The lift of a sewer crawler is driven by an exposed 12 mm screw. Grit and stones must be kept from falling on it, while its nut travels below and inside the guard.

Dimensions are from the screw's axis:

- Nut: 19.6 mm wide, its top 9.8 mm above the axis and rounded at 9.6 mm radius. It is joined to the lift's feet through a slot in the deck below.
- Deck: flat, 7 mm below the axis, with a slot 20.4 mm wide.
- Ends: two faces 126 mm apart. Each has a round spigot of 24.6 mm diameter, 3.5 mm long at the front and 4 mm at the rear.
- Along the front 55 mm, two fixed cheeks stand on the deck 15 mm to either side, and reach 2.5 mm above the axis. Over the rear 58 mm lies a flat plate, 20 mm above.
- Lift arms pass 23.5 mm to either side. The beam comes down to 30 mm above.
- It must stay put without turning and come off when the front end block is removed.
- Wet, abrasive sewage; knocks from handling.
- 40 a year.

What is wanted is a long round roof, open below. A piece of stainless tube, 28 mm outside with a 1.5 mm wall, is nearly that already. It resists sewage without a coating, and for 40 a year it only has to be sawn to length and opened along one side.

The 25 mm bore slips over both 24.6 mm spigots, so the hood needs no screws. Cut 125.6 mm long, it has 0.4 mm of end play between the two faces and cannot leave either spigot.

The opening is cut flat, 7 mm below the axis. That does two jobs. The cut edges rest on the deck on both sides of its slot, so the tube can't turn. And the gap between them is 20.7 mm, which passes the 19.6 mm nut with about 0.5 mm on each side. Over the top the nut has 2.7 mm of clearance.

At 14 mm radius the hood stays 1 mm from the cheeks, 6 mm below the plate and 9.5 mm from the arms.

The model, in build123d:

```python
"""Screw hood. The screw's axis is Z, the front end lies at z = 0, and the open underside faces +Y."""

from build123d import *

DECK = 17
NOSE_REAR = -29
SCREW_Z = 24
HOOD_R = 14
LIFT_HOUSING_Y = 100
LEFT = (1, 0, 0)
REAR = (0, 1, 0)
UP = (0, 0, 1)
CUT = Mode.SUBTRACT


def both(half):
    return -half, half


def outline(points, plane):
    """A closed sketch through (u, v) or (u, v, corner radius)."""
    with BuildSketch(plane) as sketch:
        Polygon(*[p[:2] for p in points], align=None)
        for u, v, *radius in points:
            if radius and radius[0]:
                fillet(sketch.vertices().sort_by_distance((u, v, 0))[0], radius[0])
    return sketch.sketch


def prism(points, axis, span, mode=Mode.ADD):
    """Extrudes an outline over span: (y, z) along X, (x, z) along Y, (x, y) along Z."""
    plane, way = {"X": (Plane.YZ.offset(span[0]), LEFT), "Y": (Plane.XZ.offset(-span[0]), REAR), "Z": (Plane.XY.offset(span[0]), UP)}[axis]
    extrude(outline(points, plane), span[1] - span[0], dir=way, mode=mode)


def slab(x, y, z, r=0, axis="Z", mode=Mode.ADD):
    """A block or pocket over three spans, its edges along axis rounded."""
    u, v, span = {"X": (y, z, x), "Y": (x, z, y), "Z": (x, y, z)}[axis]
    prism([(u[0], v[0], r), (u[1], v[0], r), (u[1], v[1], r), (u[0], v[1], r)], axis, span, mode)


def turn(profile, mode=Mode.ADD):
    """Revolves (radius, z) points about Z."""
    revolve(outline(profile, Plane.XZ), Axis.Z, mode=mode)


def make_ring(bore, outside, width):
    """A washer, sleeve or bearing ring; balls and shields are left out"""
    with BuildPart() as part:
        turn([(bore / 2, 0), (outside / 2, 0), (outside / 2, width), (bore / 2, width)])
    return part.part


HOOD_L = LIFT_HOUSING_Y - 3.4 - NOSE_REAR

with BuildPart() as part:
    add(make_ring(2 * HOOD_R - 3, 2 * HOOD_R, HOOD_L))
    slab(both(HOOD_R), (SCREW_Z - DECK, HOOD_R), (0, HOOD_L), mode=CUT)

result = part.part
```
